The neutral of a 200 A service comes in from the top of the meter box and leaves at the bottom. This part joins the two cables and bonds them to the earthed bracket on which it sits.

Datum: the bracket's top, at an M6 thread on the centre-line. Two pegs, 5 across and 0.9 high, stand 38 above and below the thread.

Each cable is up to 350 kcmil, 17.3 mm over the strands, stripped and laid in from the front, with 21 clear between the channel's floor and the cap. Each is closed by a sliding cap, 38 long: neck 21 wide, tongues 25 over all, 4 high at the neck and 4.7 at the tips, 16 high in total. Its 16 mm screw is tightened to 28 N m.

Insulating blocks stand 22 either side of the centre-line. Live metal hangs 56.5 above the bracket, from 16.7 mm out; keep 12.7 of air to it, caps included. The bonding screw has a 14 mm washer and must stay reachable.

Both cables run in one line, so a single straight channel can serve them: 6061-T6, extruded, sawn to 92 mm, drilled and tinned.

The section is 36 wide and 37 high, which leaves 4 mm to each block. The cable channel is 19 wide over a 7 mm floor, with grooves that follow the cap's hooked tongues at 0.3 play. The caps end 44 above the bracket, 14 mm from live metal.

The caps sit 27 mm either side of the middle, leaving 16 between them for the bonding screw and its washer. The floor there still has (36 - 6.6) x 7 = 206 mm², so 200 A gives under 1 A/mm² before the walls are counted.

One screw can't hold 28 N m of tightening. Two 5.3 mm holes drop over the bracket's pegs, 76 apart, which take 28 / 0.076 = 370 N each.

The model, in CadQuery:

```python
"""Neutral connector."""

import cadquery as cq

M6_CLEAR = 6.6
LUG_W = 36
LUG_H = 37
LUG_L = 38
LUG_FLOOR = 7
CHANNEL = 19
CHANNEL_R = 2.5
CAP_Z, CAP_T, CAP_NECK, CAP_TONGUE, TONGUE_T, HOOK, SLIDE_PLAY = 28, 16, 21, 25, 4, 0.7, 0.3
NEUTRAL_PORT = 27                                     # the bonding screw stands between the neutral's two caps
NEUTRAL_L = 2 * NEUTRAL_PORT + LUG_L
DOWEL_HOLE = 5.3
DOWELS = [(0, -38), (0, 38)]


def both_sides(half):
    return [(-x, y) for x, y in reversed(half)] + half


def cap_section(play=0):
    """The cap's tongues hook up under the connector's lips, so the screw can't spread its walls."""
    neck, tongue = CAP_NECK / 2 + play, CAP_TONGUE / 2 + play
    hook = TONGUE_T + HOOK * (tongue - CAP_NECK / 2) / (CAP_TONGUE / 2 - CAP_NECK / 2)
    root = TONGUE_T + HOOK * play / (CAP_TONGUE / 2 - CAP_NECK / 2)
    return both_sides([(tongue, -play), (tongue, hook), (neck, root), (neck, CAP_T)])


channel = (
    cq.Workplane("XZ", origin=(0, 0, LUG_FLOOR + LUG_H))
    .rect(CHANNEL, 2 * LUG_H)
    .extrude(NEUTRAL_L / 2, both=True)
    .edges("|Y")
    .fillet(CHANNEL_R)
)

cap_slot = (
    cq.Workplane("XZ", origin=(0, 0, CAP_Z))
    .polyline(cap_section(SLIDE_PLAY))
    .close()
    .extrude(NEUTRAL_L / 2, both=True)
)

neutral = (
    cq.Workplane("XY")
    .box(LUG_W, NEUTRAL_L, LUG_H, centered=(True, True, False))
    .cut(channel)
    .cut(cap_slot)
    .faces("<Z")
    .workplane(origin=(0, 0, 0))
    .hole(M6_CLEAR)
    .faces("<Z")
    .workplane(origin=(0, 0, 0))
    .pushPoints(DOWELS)
    .hole(DOWEL_HOLE)
)

result = neutral
```
